We need the body of a tail lamp for an outdoor robot, 60 a year. It sits in a round-ended pocket, 211 × 57 and 12 deep, in a painted shell. Heights count from the pocket's floor.

- A foam gasket lies on the floor along the pocket's edge. It is 3 thick when free and should be squeezed to 2.
- The lamp's circuit board, 200 × 46 with corners rounded to 20, lies on pads with its top at 3.6. The frame must hold it down.
- M3 screws come from behind, through shell and board, at (±62, 8) and (±66, -8) from the pocket's middle.
- A red lens, 210.4 × 56.4 and 3 thick, closes the lamp. It may stand up to 3 proud of the shell.

The light has to stay in three fields, parted along the lines through each pair of screws. Loads are small; rain is the enemy.

The frame does three things at once: its rim squeezes the gasket, its bosses clamp the board, and its front carries the lens. I print it in PA12 powder, since 60 a year don't pay for a mould.

The rim is 210 × 56 outside, half a millimetre smaller all round than the pocket, and 3 mm thick. It starts at 2, where the gasket is squeezed by a third, and ends at 11. The lens is glued on there and stands 2 mm proud.

Four 8 mm bosses reach down to 3.6, so the screws press the board onto its pads while the rim reaches its set height. Their 4 mm holes take M3 inserts, because screws cut straight into nylon wouldn't survive repeated service.

Two dividers, 2 mm thick, lean by 15° through the bosses and tie them to the rim. They part the light, and stop 3 mm above the board so that they don't land on its lamps.

The part in build123d (millimetres):

```python
"""Tail frame. Carries the tail lens, and is screwed on from behind"""

from build123d import *

FRONT, REAR = -1, 1
LEFT, RIGHT = -1, 1
SIDES = (LEFT, RIGHT)
INSERT = {3: 4, 4: 6}  # length of the heat-set inserts
GASKET_T = 2
LAMP_DEEP = {FRONT: 22, REAR: 12}
LAMP_PAD = 2
LAMP_POCKET, LAMP_RIM = {FRONT: (276, 58), REAR: (211, 57)}, {FRONT: 4, REAR: 3}  # the lamp's rim presses a gasket on the pocket's floor
LAMP_MOUTH = (271, 52)
DIVIDER_Y, DIVIDER_LEAN, DIVIDER_W = 64, 15, 2
TAIL_RECESS = 1
BOARD_T = 1.6
LAMP_HOLES = [(s * x, y) for s in (-1, 1) for x, y in ((62, 8), (66, -8))]


def discs(d, centres, plane=Plane.XY):
    with BuildSketch(plane) as shape:
        with Locations(*centres):
            Circle(d / 2)
    return shape.sketch


def oval(length, width, plane=Plane.XY, at=(0, 0), turn=0):
    with BuildSketch(plane) as shape:
        with Locations(at):
            SlotOverall(length, width, rotation=turn)
    return shape.sketch


def level(z):
    return Plane.XY.offset(z)


def dividers(width, z):
    with BuildSketch(level(z)) as bars:
        for side in SIDES:
            with Locations((side * DIVIDER_Y, 0)):
                Rectangle(width, LAMP_MOUTH[1] + 3, rotation=side * DIVIDER_LEAN)
    return bars.sketch


def lamp_rim(end, z=0, inside=False):
    """The outline of the lamp where it enters the shell's pocket, or of the room within."""
    return oval(*(size - 1 - 2 * LAMP_RIM[end] * inside for size in LAMP_POCKET[end]), level(z))


board_top, top = LAMP_PAD + BOARD_T, LAMP_DEEP[REAR] - TAIL_RECESS
with BuildPart() as frame:
    extrude(lamp_rim(REAR, GASKET_T), top - GASKET_T)
    extrude(lamp_rim(REAR, inside=True), top, mode=Mode.SUBTRACT)
    extrude(dividers(DIVIDER_W, board_top + 3), top - board_top - 3)
    extrude(discs(8, LAMP_HOLES, level(board_top)), top - board_top)
    extrude(discs(4, LAMP_HOLES, level(board_top)), INSERT[3] + 2.5, mode=Mode.SUBTRACT)

result = frame.part
```
